Four removable drone arms meet at the middle of the body, squeezed between two flat plates. Something must sit between their roots, to stop each arm as it slides in and to keep the plates apart while an arm is out.

Requirements, from the body's centre in millimetres:
- The arms are routed from 5.5 sheet, whose thickness varies from batch to batch. The plates must grip all four arms firmly.
- Each root has two flat stop faces: one at x = ±3.3, from y = ±9.3 to ±13.4, and one at y = ±3.3, from x = ±9.3 to ±13.
- At x = ±14.6 the roots close in to the centreline, after an inside corner of 1.6 mm radius.
- Two M3 screws tie the plates together at (±10.2, 0) and pass through this piece.
- The lower plate has a 3 mm hole at (0, 0), which continues through this piece.
- Crashes push the arms inward.
- Yearly need: 1,000.

The plates can only grip the arms if this piece is no thicker than they are. I therefore cut it from the arms' own phenolic sheet, 5.5 mm nominal, so that it follows each batch.

The stop faces leave a cross-shaped space, and a cross fills it. Its bars are 6.4 mm wide, which gives each arm 0.1 mm of play: enough to slide in, too little to sit crooked. It is 29 mm long across the body, 0.1 mm short of the roots at each end, and 27 mm along it; inside its rounded ends it backs the faces at x = ±3.3 out to y = ±11.5.

The two 3.2 mm screw holes lie on the crosswise bar with 1.6 mm of laminate on either side. Inside corners have a 2.2 mm radius, so the 3 mm cutter used for the arms makes this piece as well. The bar ends are rounded by 2 mm.

CAD program (CadQuery, mm):

```python
"""Centre key."""

import cadquery as cq

ARM_T = 5.5
M3_HOLE = 3.2
CENTRE_HOLE = 3
KEY_BOLT = (10.2, 0)
KEY_T = ARM_T  # cut from the arms' own sheet, so that the plates clamp all five alike
KEY_LONG, KEY_SHORT, KEY_BAR = 14.5, 13.5, 3.2  # half sizes
KEY_END_R, KEY_INNER_R = 2, 2.2


def pair(point):
    return [(point[0], point[1]), (-point[0], point[1])]


def bar(half_x, half_y):
    """A bar of the cross, with rounded corners."""
    return (
        cq.Workplane("XY")
        .rect(2 * half_x, 2 * half_y)
        .extrude(KEY_T)
        .edges("|Z")
        .fillet(KEY_END_R)
    )


key = bar(KEY_LONG, KEY_BAR).union(bar(KEY_BAR, KEY_SHORT))

# the four inner corners, where the bars cross
key = (
    key.edges("|Z")
    .edges(cq.selectors.BoxSelector((-KEY_BAR - 1, -KEY_BAR - 1, 0), (KEY_BAR + 1, KEY_BAR + 1, KEY_T)))
    .fillet(KEY_INNER_R)
)

key = (
    key.faces(">Z")
    .workplane(origin=(0, 0, 0))
    .pushPoints(pair(KEY_BOLT))
    .hole(M3_HOLE)
    .faces(">Z")
    .workplane(origin=(0, 0, 0))
    .hole(CENTRE_HOLE)
)

result = key
```
